- Purpose: cut the foil round a bottle's neck. It folds into the back of a corkscrew's handle.
- Datum: its pivot, a 2.5 mm pin; shut, x points to the handle's back and y to its head.
- Slot 2.5 mm wide, closed by a spacer at y = 46.5. Side play 0.04 to 0.08 mm.
- The handle's back edge runs from (9.7, 4.5) to (15.4, 40.5).
- A spring arm presses on the front of the tang; its free face runs from (-3.2, -2.3) to (-1.2, 8). It must hold the blade shut, and open at 160 degrees.
- The arm's end, at about (-4, -2.2), can serve as the open stop.
- Shut, the blade can rest on a fixed boss at (9.2, 21.7). The edge must not touch it.
- Opened with a thumbnail, by less than 10 N.
- Wet use, light cuts, 100,000 a year.

Two flats on the tang do the holding. One lies 3.0 mm from the pivot and meets the arm when shut; the other, at 3.1 mm, meets it at 160 degrees. Between them the tang stands out to about 3.6 mm, so the arm has to yield before the blade moves. A shoulder next to the second flat lands on the arm's end and takes the push of the cut. There's no lock.

The edge is a hollow arc of 46.7 mm radius, which draws the foil in. Only the outer 23 mm is sharp, at 18 degrees a side. The sharp part ends just before the boss, so the blade rests on a blunt heel. The spine stands about 5 mm out of the handle, with a nick for the thumbnail.

I blank it from 420 stainless, drill the pivot and mill the nick while it's soft, and harden it to 53 HRC to keep its edge. Grinding then brings the faces to 2.44 mm and cuts the bevels.

The part in CadQuery (millimetres):

```python
"""Foil blade."""

from math import radians, tan
import cadquery as cq

CORNER_R = 0.7
GAP = 2.5
SIDE_PLAY = 0.06  # the blade is ground so much thinner than the spacer, each within 0.01
TANG_T = GAP - SIDE_PLAY
PIVOT_D = 2.5
PIN_PLAY = 0.1
EDGE = [(12.6, 45.7), (9.7, 23), (-0.6, 7.2)]  # point, heel and root
BEVEL, BEVEL_SPAN = 18, 28  # the angle on each side, and the degrees of the edge's arc that are sharp
BLADE_TANG = [(-3.55, -1, 0.6), (-1.45, -3.35, 3), (1.75, -3.25, 0.6), (4, 0.9, 0.5)]
SPINE = [(7.7, -1.4, CORNER_R), (19.6, 22, 42), (15.8, 43.6, 5)]
NICK_AT, NICK_TURN, NICK_TILT, NICK_L, NICK_DEPTH = (15.2, 20.8), -9.5, 28, 16, 0.6
NICK_R = NICK_L ** 2 / (8 * NICK_DEPTH) + NICK_DEPTH / 2
NICK_PLACE = (
    cq.Location((*NICK_AT, TANG_T / 2))
    * cq.Location((0, 0, 0), (0, 0, 1), NICK_TURN)
    * cq.Location((0, 0, 0), (0, 1, 0), -NICK_TILT)
)
EDGE_ARC = cq.Edge.makeThreePointArc(*[cq.Vector(*p) for p in EDGE])


def blade_blank():
    corners = BLADE_TANG + SPINE
    blank = (
        cq.Workplane("XY", origin=(0, 0, -TANG_T / 2))
        .moveTo(*EDGE[0])
        .threePointArc(EDGE[1], EDGE[2])
        .polyline([c[:2] for c in corners], includeCurrent=True)
        .close()
        .moveTo(0, 0)
        .circle((PIVOT_D + PIN_PLAY) / 2)
        .extrude(TANG_T)
    )
    for x, y, radius in corners + [(*EDGE[-1], CORNER_R)]:
        blank = blank.edges("|Z").edges(cq.selectors.NearestToPointSelector((x, y, 0))).fillet(radius)
    return blank


centre, r, run = EDGE_ARC.arcCenter(), EDGE_ARC.radius(), TANG_T / tan(radians(BEVEL))
bevel = (
    cq.Workplane(cq.Plane(origin=centre, xDir=EDGE_ARC.startPoint() - centre, normal=EDGE_ARC.tangentAt(0)))
    .polyline([(r, 0), (r + run, TANG_T), (r - 1, TANG_T), (r - 1, -TANG_T), (r + run, -TANG_T)])
    .close()
    .revolve(BEVEL_SPAN, (0, 0, 0), (0, -1, 0))
)
nick = (
    cq.Workplane(
        cq.Plane(
            NICK_PLACE
            * cq.Location((0, 0, NICK_R - NICK_DEPTH))
            * cq.Location((0, 0, 0), (1, 0, 0), 90)
        )
    )
    .polyline([(0, -NICK_R), (3, 3 - NICK_R), (-3, 3 - NICK_R)])
    .close()
    .revolve(360, (0, 0, 0), (1, 0, 0))
)

result = blade_blank().cut(bevel).cut(nick)
```
